A washing roller in a floor-cleaning robot must be wetted evenly along its length with very little water. The part that spreads the water is wanted, 3,000 a year.

Sideways positions are from the robot's centre line, left positive; heights are from the top of the roof over the roller; all in mm.
- The roller reaches from −175 to 167 and turns under the roof.
- The roof has 5 mm holes at a pitch of 36, from −114 to 138. At −150 it is open.
- Two clips for a 6 mm round section, at −96 and 84, hold the part with its axis 4.2 over the roof.
- Water comes down a soft tube at 152 and is taken over 30 above the roof.
- A soft cap for a 6 mm end closes the far end, at −162.
- Flow is at most 150 ml a minute, with detergent.

Even wetting means that the jets, not the pipe, must set the flow. Nine holes of 0.7 mm have 3.5 mm² in all, against 12.6 mm² in a 4 mm bore. At 150 ml a minute each jet runs at 0.7 m/s and needs roughly 0.7 kPa, while the bore loses at most 0.12 kPa from end to end. So the last jet gives nearly as much as the first.

The clips fix the outside at 6 mm, which leaves a 1 mm wall. Stainless 304 tube resists detergent and stays straight between two clips.

It has one bend, of 12 mm radius, which turns the left end up to the supply tube. The jets are drilled through the lower wall only, at the roof's pitch of 36 mm, and the first one lies over the open part. The other end is cut square for the cap, which can be pulled off to flush the bar.

The part in FreeCAD (millimetres):

```python
"""Spray bar.

y runs left from the robot's centre line and z up from the floor; the top of the roof lies at z = HOOD_Z.
"""

import FreeCAD as App
import Part
from FreeCAD import Vector

HOOD_Z = 84
SPRAY_X = -50
SPRAY_Y0 = -162
SPRAY_Y1 = 152
SPRAY_D = 6
SPRAY_HOLES, JET_D = range(-150, 140, 36), 0.7
SPRAY_Z = HOOD_Z + 4.2
SPRAY_BEND = 12
SPRAY_TOP = 114


def rod(start, end, d):
    """A round pin from start to end."""
    way = Vector(*end) - Vector(*start)
    return Part.makeCylinder(d / 2, way.Length, Vector(*start), way)


def peg(x, y, z0, z1, d):
    return rod((x, y, z0), (x, y, z1), d)


def bent_rod(d):
    """A round rod along the bar's centre line."""
    bend_y = SPRAY_Y1 - SPRAY_BEND
    bend_z = SPRAY_Z + SPRAY_BEND
    circle = Part.makeCircle(d / 2, Vector(SPRAY_X, bend_y, SPRAY_Z), Vector(0, 1, 0))
    bend = Part.Face(Part.Wire(circle)).revolve(Vector(SPRAY_X, bend_y, bend_z), Vector(1, 0, 0), 90)
    straight = rod((SPRAY_X, SPRAY_Y0, SPRAY_Z), (SPRAY_X, bend_y, SPRAY_Z), d)
    riser = peg(SPRAY_X, SPRAY_Y1, bend_z, SPRAY_TOP, d)
    return straight.multiFuse([bend, riser]).removeSplitter()


bar = bent_rod(SPRAY_D).cut(bent_rod(SPRAY_D - 2))
bar = bar.cut([peg(SPRAY_X, y, SPRAY_Z, HOOD_Z, JET_D) for y in SPRAY_HOLES])

result = bar.removeSplitter()
Part.show(result)
```
